Front cap for an underwater motor pod on a small boat. It closes the tube, holds the front shaft bearing and meets the water first. The inside must stay dry at half a metre's depth.

Measure inward from the tube's front face.
- Tube: 92 outside. The mouth is 82 for 12 mm, then a cone leads to an 80 bore at 15 mm. Three 4.5 mm holes for M4 screws lie at 6 mm, 120° apart.
- Motor windings begin at 26 mm.
- Bearing: 15 x 32 x 9, lying from 15 to 24 mm. The shaft's end turns with its inner ring.
- O-ring: 75 x 3.

Going ahead, the propeller pushes the shaft forward with up to 300 N, and this cap takes it all through the bearing. The water may be salt. We need 120 a year. The cap must come off for service.

Bearing seat and sealing spigot must run true to each other, so both are turned in one chucking from 6061-T6 bar; the outside follows, then paint. At 120 a year a casting would still need all these cuts.

The spigot is 24 long and stops 2 mm short of the windings. Its first 12 mm fit the 82 mouth, the rest the 80 bore. The O-ring groove lies at 19 mm, past the cone, so the ring slides by the screw holes without touching them. It is 2.4 deep, which squeezes the 3 mm cord by a fifth.

The bearing's outer ring rests on a floor. A recess 26 across and 4 deep behind it lets inner ring and shaft end turn free. The 300 N then passes to three radial M4 screws, 100 N each, in blind holes that open no way in for water.

Outside, a 40 mm radius rounds the 46 mm long nose for smooth flow.

The part in build123d (millimetres):

```python
"""Pod nose."""

from math import cos, radians, sin
from build123d import *

POD_D = 92
POD_BORE = 80
SPIGOT = 24
POD_SCREW_IN, POD_SCREW_ANGLES, ORING_IN, ORING_CORD = 6, (0, 120, 240), 19, 3
MOUTH_D = 82
MOUTH_L = 12
BEARING = (15, 32, 9)
NOSE_RELIEF = (26, 4)
BEARING_PRESS = 0.015
Z = Vector(0, 0, 1)


def outline(points):
    """A face through corners (x, y) or (x, y, radius)."""
    with BuildSketch() as sketch:
        Polygon(*[p[:2] for p in points], align=None)
        for x, y, *radius in points:
            if radius:
                fillet(sketch.vertices().sort_by_distance((x, y, 0))[0], radius[0])
    return sketch.sketch


def drill(spots, way, d, depth, point=False):
    """Holes from spots into the part that is open; a blind one ends flat, or with point in the drill's point."""
    bit = turned([(0, 0), (d / 2, 0), (d / 2, depth), (0, depth + 0.3 * d * point)])
    with Locations(*[Plane(spot, z_dir=way) for spot in spots]):
        add(bit, mode=Mode.SUBTRACT)


def turned(profile):
    """A body about z through the corners (r, z) or (r, z, radius)."""
    with BuildPart() as body:
        revolve(Plane.XZ * outline(profile), Axis.Z)
    return body.part


def toward(angle):
    return Vector(cos(radians(angle)), sin(radians(angle)), 0)


def radial_holes(z, radius, d, depth, point=False):
    for angle in POD_SCREW_ANGLES:
        drill([toward(angle) * radius + Z * z], -toward(angle), d, depth, point)


def spigot_profile():
    """What the cap pushes into the tube, from the bearing seat outward; z = 0 is the shoulder, which meets the tube's front face, and inward is -z."""
    r, root, seat, wide = POD_BORE / 2 - 0.03, POD_BORE / 2 - 0.8 * ORING_CORD, (BEARING[1] - BEARING_PRESS) / 2, 2
    mouth = MOUTH_D / 2 - 0.1
    return [(seat, BEARING[2] - SPIGOT), (seat, 0.5 - SPIGOT), (seat + 0.5, -SPIGOT), (r - 0.5, -SPIGOT), (r, 0.5 - SPIGOT),
            (r, -ORING_IN - wide), (root, -ORING_IN - wide), (root, wide - ORING_IN), (r, wide - ORING_IN), (r, -MOUTH_L), (mouth, 1 - MOUTH_L), (mouth, 0), (POD_D / 2, 0)]


def end_cap(profile):
    with BuildPart() as cap:
        add(turned(spigot_profile() + profile))
        radial_holes(-POD_SCREW_IN, MOUTH_D / 2, 4, 9)
        radial_holes(-POD_SCREW_IN, MOUTH_D / 2, 3.3, 12, point=True)
    return cap.part


floor, (relief, depth) = BEARING[2] - SPIGOT, NOSE_RELIEF

result = end_cap([(POD_D / 2, 46, 40), (0, 46), (0, floor + depth), (relief / 2, floor + depth), (relief / 2, floor)])
```
